A stepper motor must hang on the end of a linear stage's base, in line with the screw. This part carries it. Datum: the screw's axis and the motor's mounting face.

- Motor: NEMA 23, 56.4 mm square, 0.7 kg; pilot 38.1 × 1.6 mm; four M4 screws on a 47.14 mm square, entering from the motor side and reaching 7 mm past its face.
- Coupling: 20 mm across, starting 9.5 mm from the motor face. Its motor half must come out with the motor while this part stays on the base.
- Base: an end face 40 wide and 20 high, its middle 40 mm below the axis. It has M4 threads 13 mm deep at ±10, 40 below, and 3 mm reamed holes 7 mm deep at ±17, 33 below.
- The bench lies 50 mm below the axis and must not be touched.
- Load: 0.95 N m of motor torque and the motor's weight; no screw thrust.
- 2,000 a year, indoors.

The loads are light, so the neighbours decide the shape. The coupling starts 9.5 mm from the motor face; a 9 mm plate leaves it 0.5 mm and gives the motor screws 7 mm of thread.

Milling from 6061-T6 flat bar suits a piece that is all faces and holes. A recess of 38.15 mm, 2 mm deep, centres the pilot without letting it bottom. Behind it a 24 mm bore leaves 2 mm round the coupling, so motor and hub withdraw together.

The plate is 57 mm wide, just over the motor. Two M4 screws, sunk 4.5 mm from the motor side, hold it to the base. They sit below the motor's body, so a key reaches them with the motor fitted. Two dowels pressed into blind holes set the plate's position, so the screws only clamp. The lower edge ends 0.3 mm above the bench. Black anodised.

The model, in FreeCAD:

```python
"""Motor plate."""

import FreeCAD as App
import Part
from FreeCAD import Vector

AXIS_Z = 50
PLATE_T = 9
EDGE = 0.3  # edge break
M4 = 4
CLEARANCE = {M4: 4.5}
COUNTERBORE = {M4: 8}
M4_SINK = 4.5  # counterbore depth
THREAD_MOUTH = 0.2  # countersink beyond a thread
DOWEL_D = 3
DOWEL_IN = 4.5
DOWEL_TIGHT = DOWEL_D - 0.02
DOWEL_DRILL = DOWEL_D - 0.2
REAMER_ROOM = 1
BASE_H = 20
SLOT_SIDE = 10
PORT_SIDE = 17
PORT_Z = 7
CORE_HOLES = [(s * SLOT_SIDE, BASE_H / 2 - AXIS_Z) for s in (-1, 1)]  # about the screw's axis
PLATE_DOWELS = [(s * PORT_SIDE, BASE_H / 2 + PORT_Z - AXIS_Z) for s in (-1, 1)]  # over the base's reamed holes
MOTOR_GRID = 47.14
MOTOR_HOLES = [(u * MOTOR_GRID / 2, v * MOTOR_GRID / 2) for u in (-1, 1) for v in (-u, u)]
MOTOR_PLATE_W, MOTOR_PLATE_H, MOTOR_PLATE_R = 57, 80, 3
RECESS_D, RECESS_DEPTH, PASSAGE_D = 38.15, 2, 24  # for the NEMA 23 pilot and the coupling
PLATE_FOOT_R = 1
PLATE_LIFT = 0.3  # the plate ends above the bench
UP, DOWN = Vector(0, 0, 1), Vector(0, 0, -1)


def seat_hole(point, way, d, depth, lead_in):
    """A bore with its lead-in, whose mouth looks along way."""
    return [
        Part.makeCylinder(d / 2, depth, point, -way),
        Part.makeCone(d / 2 + lead_in, d / 2, lead_in, point, -way),
    ]


def tapped_hole(point, way, d, depth):
    """A countersunk metric thread, whose mouth looks along way."""
    return seat_hole(point, way, d, depth, THREAD_MOUTH)


def dowel_hole(point, way):
    """A blind reamed hole that grips a dowel, whose mouth looks along way."""
    return seat_hole(point, way, DOWEL_TIGHT, DOWEL_IN, EDGE) + [
        Part.makeCylinder(DOWEL_DRILL / 2, DOWEL_IN + REAMER_ROOM, point, -way)
    ]


def plate_outline(width, bottom, top, top_r, bottom_r):
    """An upright plate between two heights of the stage, about the screw's axis."""
    x, low, high = width / 2, bottom - AXIS_Z, top - AXIS_Z
    corners = [
        (x - top_r, high - top_r, top_r, 0),
        (top_r - x, high - top_r, top_r, 90),
        (bottom_r - x, low + bottom_r, bottom_r, 180),
        (x - bottom_r, low + bottom_r, bottom_r, 270),
    ]
    arcs = [Part.makeCircle(r, Vector(cx, cy, 0), UP, a, a + 90) for cx, cy, r, a in corners]
    edges = []
    for arc, following in zip(arcs, arcs[1:] + arcs[:1]):
        edges += [arc, Part.makeLine(arc.Vertexes[-1].Point, following.Vertexes[0].Point)]
    return Part.Face(Part.Wire(edges))


def base_fixings():
    """A plate's two counterbores from outside, and its two dowel holes toward the base."""
    holes = []
    for x, y in CORE_HOLES:
        point = Vector(x, y, 0)
        holes.append(Part.makeCylinder(CLEARANCE[M4] / 2, PLATE_T, point, UP))
        holes += seat_hole(point, DOWN, COUNTERBORE[M4], M4_SINK, EDGE)
    for x, y in PLATE_DOWELS:
        holes += dowel_hole(Vector(x, y, PLATE_T), UP)
    return holes


outline = plate_outline(MOTOR_PLATE_W, PLATE_LIFT, MOTOR_PLATE_H, MOTOR_PLATE_R, PLATE_FOOT_R)
plate = outline.extrude(Vector(0, 0, PLATE_T))
# the outlines of both broad faces
rims = [e for e in plate.Edges if abs(e.CenterOfMass.z - PLATE_T / 2) > PLATE_T / 4]
plate = plate.makeChamfer(EDGE, rims)

holes = seat_hole(Vector(0, 0, 0), DOWN, RECESS_D, RECESS_DEPTH, EDGE)
for x, y in MOTOR_HOLES:  # NEMA 23
    holes += tapped_hole(Vector(x, y, 0), DOWN, M4, PLATE_T)
holes += seat_hole(Vector(0, 0, PLATE_T), UP, PASSAGE_D, PLATE_T, EDGE)
holes += base_fixings()
for hole in holes:
    plate = plate.cut(hole)

result = plate
Part.show(result)
```
